A horn is tuned by a U-shaped slide whose two legs run in two fixed tubes, 64 mm apart. This part is the fixed tube, the same for both legs. Measured from its open mouth, the moving leg, 15.96 mm outside, reaches 46 mm in and is drawn out by up to 41 mm. Stiff grease must seal it and hold its setting.

At the fixed end the two places differ. In one, a tube of 15.9 mm enters the part by 6.8 mm and is soldered, and a collar 4 mm long with a 17.2 mm bore is soldered over the outside. In the other, a ferrule with a 17.2 mm bore slips 6 mm over the outside. The legs are of brass. Breath water runs through. Two per horn make 1,200 a year.

Grease seals only a close, round bore, so I start from drawn nickel silver tube and ream it through to 16.03 mm. That leaves 0.07 mm of play on the leg's diameter. Nickel silver is harder than the brass leg, and unlike metals gall less.

The length follows from what goes inside: 46 mm of leg, 2 mm spare so that the leg never strikes the fixed tube, and a 7 mm socket, 55 mm in all. The socket is opened to 16.1 mm, which gives the 15.9 mm tube 0.1 mm a side for solder.

Outside, the tube is 17 mm, so the ferrule at the other place has the same solder gap. One part therefore serves both legs, though one of them leaves its socket unused. The wall is just under 0.5 mm. A fine turned line, 0.1 mm deep, runs round the fixed end. It lies 1.2 mm from the end, where the collar or the ferrule hides it, so it serves nothing here and can be left out.

The model, in CadQuery:

```python
"""Main outer tube."""

import cadquery as cq

WALL, MAIN_D = 0.5, 16
GAP = 0.1
REAMED = 0.03
TUBE_LAP = 7
MAIN_L = 55
LINE = 1.2  # from the tube's fixed end to the middle of its turned line


def sleeve(d, bore, length):
    return cq.Workplane("XY").circle(d / 2).circle(bore / 2).extrude(length)


def outer_tube(d, length, socket):
    """A slide's outer tube: reamed through, with a solder socket and a turned line at its fixed end.

    The fixed end is at z = 0, the open mouth at z = length.
    """
    solder_socket = cq.Workplane("XY").circle((d + GAP) / 2).extrude(socket)
    turned_line = (
        cq.Workplane("XZ")
        .moveTo(d / 2 + WALL, LINE)
        .rect(0.2, 0.5)
        .revolve(360, (0, 0, 0), (0, 1, 0))
    )
    return sleeve(d + 2 * WALL, d + REAMED, length).cut(solder_socket).cut(turned_line)


result = outer_tube(MAIN_D, MAIN_L, TUBE_LAP)
```
